- Holds one plug-in arm of a quadcopter; the arm comes off by hand.
- Datum: bore axis at the mouth; x outward, z up, right-handed.
- Arm plug: 21.93 mm spigot, 34 mm long, hard anodised. A 2.5 mm dowel stands 9 mm out of its flange at y = -9.4, z = 9.4; arms of the other kind have it at y = +9.4 and must not fit.
- Spring button, 6 mm, at x = -16 underneath, rising to 14.2 mm from the axis. A finger reaches it through a hole in the plate below.
- Connector: 21.9 mm body entering from behind, its flange seated at x = -40. An M2.5 set screw, threaded into this body at x = -37.5 on top, must hold and clock it.
- Plates above and below, 28 mm apart, with M2.5 clearance holes at x = -13 and -35, y = ±11.
- Foam seals against the top and sides from x = -2.5 to -5.5.
- Load: 35 N vertical, 445 mm beyond the mouth. Rain at the mouth.
- 300 a year.

Two plates, a bore and a seal all meet here, so I mill it from a 28 x 28 x 40 mm block of 6061. The 22 H7 bore is hard anodised because the plug slides in it at every set-up.

The load gives 35 × 469 = 16,400 N mm about the middle of the screws. Across 28 mm that is 586 N at each face, or about 147 N on each of four M2.5 screws. Their threads go 7 mm deep, beside the bore.

The key hole is 2.55 mm wide and 10 mm deep in one corner, so the wrong arm stops at its dowel. It ends before the nearest screw thread and leaves 1 mm of wall to the bore.

Flutes 1.2 mm deep run along top and bottom. Under the button they thin the wall to 1.8 mm, so its head stands out into a dished seat for a fingertip. They start 7 mm behind the mouth, which leaves plain faces for the seal. A 16 mm cross window lightens the sides. The connector's set screw stands in a plain 2.6 mm hole.

The model, in FreeCAD:

```python
"""Pod arm socket."""

import math

import FreeCAD as App
import Part
from FreeCAD import Vector

SOCKET = 28
LEAD_IN = 0.4
SOCKET_L = 40
SOCKET_BORE = 22
SOCKET_SCREWS = [(x, y) for x in (-35, -13) for y in (-11, 11)]  # from the mouth
SOCKET_FLUTE_W, SOCKET_FLUTE_H, SOCKET_WINDOW_D, SOCKET_WINDOW_X, SOCKET_TAP = 15, 1.2, 16, -24, 7
SOCKET_LAND, SOCKET_FLUTE_CORNER = 7, 6.5  # plain faces behind the mouth, for the seal
BUTTON_X = -16
BUTTON_D = 6
BUTTON_DISH = 9.6
DISH_ANGLE = 120
KEY_AT = (9.4, 9.4)
KEY_D = 2.5
KEY_PROUD = 9
KEY_HOLE = KEY_D + 0.05
LOCK_HOLE = 2.6
HUB_LOCK = (-37.5, 12.5)

ALONG_X = Vector(1, 0, 0)
ALONG_Y = Vector(0, 1, 0)
ALONG_Z = Vector(0, 0, 1)


def make_arm_socket():
    half = SOCKET / 2
    socket = Part.makeBox(SOCKET_L, SOCKET, SOCKET, Vector(-SOCKET_L, -half, -half))
    cuts = [
        Part.makeCylinder(SOCKET_BORE / 2, SOCKET_L, Vector(-SOCKET_L, 0, 0), ALONG_X),
        Part.makeCylinder(KEY_HOLE / 2, KEY_PROUD + 1, Vector(-KEY_PROUD - 1, *KEY_AT), ALONG_X),
    ]
    for d, (y, z) in ((SOCKET_BORE, (0, 0)), (KEY_HOLE, KEY_AT)):
        cuts.append(Part.makeCone(d / 2, d / 2 + LEAD_IN, LEAD_IN, Vector(-LEAD_IN, y, z), ALONG_X))

    flute = Part.makeBox(2 * SOCKET_L, SOCKET_FLUTE_W, SOCKET_FLUTE_H,
                         Vector(-SOCKET_LAND - 2 * SOCKET_L, -SOCKET_FLUTE_W / 2, 0))
    corners = [e for e in flute.Edges if abs(e.Length - SOCKET_FLUTE_H) < 1e-6]
    flute = flute.makeFillet(SOCKET_FLUTE_CORNER, corners)
    for flute_z, screw_z in ((half - SOCKET_FLUTE_H, half - SOCKET_TAP), (-half, -half)):
        cuts.append(flute.translated(Vector(0, 0, flute_z)))
        for x, y in SOCKET_SCREWS:
            cuts.append(Part.makeCylinder(2.5 / 2, SOCKET_TAP, Vector(x, y, screw_z), ALONG_Z))

    # dished for a fingertip
    button = Vector(BUTTON_X, 0, SOCKET_FLUTE_H - half)
    dish_depth = BUTTON_DISH / 2 / math.tan(math.radians(DISH_ANGLE / 2))
    cuts.append(Part.makeCylinder(BUTTON_D / 2 + 0.05, half, button, ALONG_Z))
    cuts.append(Part.makeCone(BUTTON_DISH / 2, 0, dish_depth, button, ALONG_Z))

    cuts.append(Part.makeCylinder(LOCK_HOLE / 2, half, Vector(HUB_LOCK[0], 0, 0), ALONG_Z))
    cuts.append(Part.makeCylinder(SOCKET_WINDOW_D / 2, SOCKET, Vector(SOCKET_WINDOW_X, -half, 0), ALONG_Y))

    for tool in cuts:
        socket = socket.cut(tool)
    return socket.removeSplitter()


part = make_arm_socket()

result = part.mirror(Vector(0, 0, 0), ALONG_Y)
Part.show(result)
```
